This upright side plate of a tractor's three-point hitch, 100 a year, ties lower link, lift ram and rockshaft to the 100 mm square rear crossmember. From the tube's centre, the link's 25 mm pin lies 110 mm back and 165 down, the ram's 25 mm pin 110 back and 5 down, and the rockshaft's bearing boss, 125 mm outside, 100 back and 555 up; a cross plate 15 mm thick meets the inner face from 50 mm back, between 150 down and 460 up, with a flange on its top edge. The ram pushes down on its pin with up to 53 kN, half of it taken by a second plate 46 mm further out, the link pulls in ploughing, and above the tube a body panel stands 10 mm ahead of the centre.

Everything the hitch does ends at the crossmember, so I look there first. A plate butted on the tube's top would pry at the middle of that wall. Instead the lower part hooks round the front, underside and rear of the tube with 1 mm of play, and is welded on both faces. Its front edge runs back to a foot only 18 mm long, which stands over the rear wall.

15 mm of S355 is enough at the pins: 26.5 kN / (25 × 15) = 71 MPa of bearing pressure. The outline is cut by laser. The pin holes are reamed after welding, in line with the outer plate, since welding would pull finished holes apart.

Above the tube the neck widens from 50 to 77 mm towards the rockshaft. The head leaves about 15 mm of plate behind and above the boss. The front edge stays 15 mm clear of the body panel.

The model, in CadQuery:

```python
"""Hitch cheek. A collar round the crossmember, welded on both faces. Its foot stands over the tube's rear wall, so that it doesn't pry at the top one.
Drawn in side view from the tractor's origin on the ground: x runs back and y up, which the names below call y and z, as on the tractor; the tube's centre is at (1010, 645)."""

import math
import cadquery as cq

BOX = 100
BOX_R = 16
FRAME_TOP = 695
REAR_Y = 1060
FORK_T = 15
LINK_PIN = (1120, 480)
RAM_PIN = (1120, 640)
ROCK = (1110, 1200)
ROCK_BOSS_D = 125
BOSS_PLAY = 0.4
CHEEK_R = 78
LUG_RIM, LUG_PLAY, CHEEK_FRONT = 32, 1, 1015  # rim and play round the crossmember; above it the front edge stands clear of the body panel
CHEEK_FOOT, CHEEK_KNEE, CHEEK_NECK_R = 1042, 1000, 40  # below its knee a cheek's front edge runs back to its foot; radius under the ram
PIN_D = 25


def outline(corners):
    """A closed outline through corners (u, v) or (u, v, its own radius)."""
    path = cq.Workplane("XY")
    for i, (a, b, c) in enumerate(zip(corners[-1:] + corners[:-1], corners, corners[1:] + corners[:1])):
        p, r = cq.Vector(*b[:2]), b[2] if len(b) > 2 else 0
        start = p
        if r:
            u, v = (cq.Vector(*a[:2]) - p).normalized(), (cq.Vector(*c[:2]) - p).normalized()
            half = u.getAngle(v) / 2
            start, end = p + u * (r / math.tan(half)), p + v * (r / math.tan(half))
            middle = p + (u + v).normalized() * (r / math.sin(half) - r)
        path = path.lineTo(start.x, start.y) if i else path.moveTo(start.x, start.y)
        if r:
            path = path.threePointArc((middle.x, middle.y), (end.x, end.y))
    return path.close()


FORK_EDGE = [(1170, 430, 45), (1170, 680, 35), (1092, 700, CHEEK_NECK_R)]  # round the pins of link and ram


def collar_edge(foot):
    """From the foot on the crossmember's top, round the other three walls, to the fork."""
    front, low, top = REAR_Y - BOX - LUG_PLAY, FRAME_TOP - BOX, FRAME_TOP + LUG_PLAY
    seat = [(foot, top), (REAR_Y, top, BOX_R), (REAR_Y, low, BOX_R), (front, low, BOX_R), (front, top - BOX_R)]
    horn = [(front - LUG_RIM, top - BOX_R, 25), (front - LUG_RIM, low - 25, 40), (1085, FORK_EDGE[0][1], 45)]
    return seat + horn


(y, z), r = ROCK, CHEEK_R
head = [(FORK_EDGE[-1][0], 1072, 60), (y + r, z - 32, r - 2), (y + r, z + r, r - 2), (CHEEK_FRONT, z + r, r - 2)]

result = (
    outline([*FORK_EDGE, *head, (CHEEK_FRONT, CHEEK_KNEE, 200), *collar_edge(CHEEK_FOOT)])
    .pushPoints([LINK_PIN, RAM_PIN])
    .circle(PIN_D / 2)
    .pushPoints([ROCK])
    .circle((ROCK_BOSS_D + BOSS_PLAY) / 2)
    .extrude(FORK_T)
)
```
